A drone's video radio gives off 8 W inside a closed fuselage. We need the piece that carries it, closes the opening under it and leads its heat outside.

The opening is in a 2 mm aluminium floor plate: 52 mm across the aircraft by 38 mm along it, with 4 mm corners. Take its centre as the datum. The plate has countersunk holes for M2 screws at (±20, ±22.5), entered from below. The radio is 34 mm square, weighs 20 g and has M2 holes on a 25.5 mm square; its base is 5 mm thick and its screws come from above.

On the floor there is room for 58 by 55 mm. The underside must be flush, because it is seen and rained on. A 3 g landing adds only 0.6 N. Make 300 a year.

Heat decides the material: aluminium 6061-T6, in one piece from the radio's base to the outside air. It is milled from two sides, because the shape is a step with threads in it.

The lower step, 51.2 by 37.2 mm and 2 mm thick, fills the opening with a gap of 0.4 mm all round and ends flush with the plate. Above it a flange of 54 by 51 mm, 3 mm thick, rests on the floor and passes heat into it. It laps the opening's front and rear edges by 6.5 mm, which is where the four plate screws find 3 mm of M2 thread.

Under the radio the metal is 5 mm thick. Its four M2 threads are 3.6 mm deep, and their 1.6 mm holes stop 0.7 mm short of the outer face, so no water can enter through them. These holes are drilled short and finished flat with an end mill: the point of a drill taken to full depth would reach 0.5 mm further and leave only 0.2 mm of metal.

The model, in FreeCAD:

```python
"""Radio hatch. Heat spreader of the video radio, flush in the bottom plate's window."""

import FreeCAD as App
import Part
from FreeCAD import Vector

PLATE_T = 2
HATCH_SIZE = (52, 38)
HATCH_R = 4
HATCH_GAP = 0.4
HATCH_FLANGE, HATCH_FLANGE_T, HATCH_SCREWS = (54, 51), 3, (20, 22.5)
RADIO_HOLES = 25.5


def both(*points):
    """Each point on the right and on the left."""
    return [(side * x, y) for x, y in points for side in (1, -1)]


def four(x, y):
    return both((x, -y), (x, y))


def block(x, y, z0, z1, radius):
    box = Part.makeBox(x, y, z1 - z0, Vector(-x / 2, -y / 2, z0))
    upright = [e for e in box.Edges if e.BoundBox.ZLength > 0.1]
    return box.makeFillet(radius, upright)


def holes(points, d, z0, z1):
    return [Part.makeCylinder(d / 2, z1 - z0, Vector(x, y, z0)) for x, y in points]


RADIO_SCREWS, RADIO_TAP, RADIO_FLOOR = four(RADIO_HOLES / 2, RADIO_HOLES / 2), 3.6, 0.7
HATCH_TOP = PLATE_T + HATCH_FLANGE_T

hatch = block(*[s - 2 * HATCH_GAP for s in HATCH_SIZE], 0, PLATE_T, HATCH_R - HATCH_GAP)
hatch = hatch.fuse(block(*HATCH_FLANGE, PLATE_T, HATCH_TOP, HATCH_R))
hatch = hatch.cut(holes(four(*HATCH_SCREWS), 2, PLATE_T, HATCH_TOP))
hatch = hatch.cut(holes(RADIO_SCREWS, 2, HATCH_TOP - RADIO_TAP, HATCH_TOP))
hatch = hatch.cut(holes(RADIO_SCREWS, 1.6, RADIO_FLOOR, HATCH_TOP))

result = hatch.removeSplitter()
Part.show(result)
```
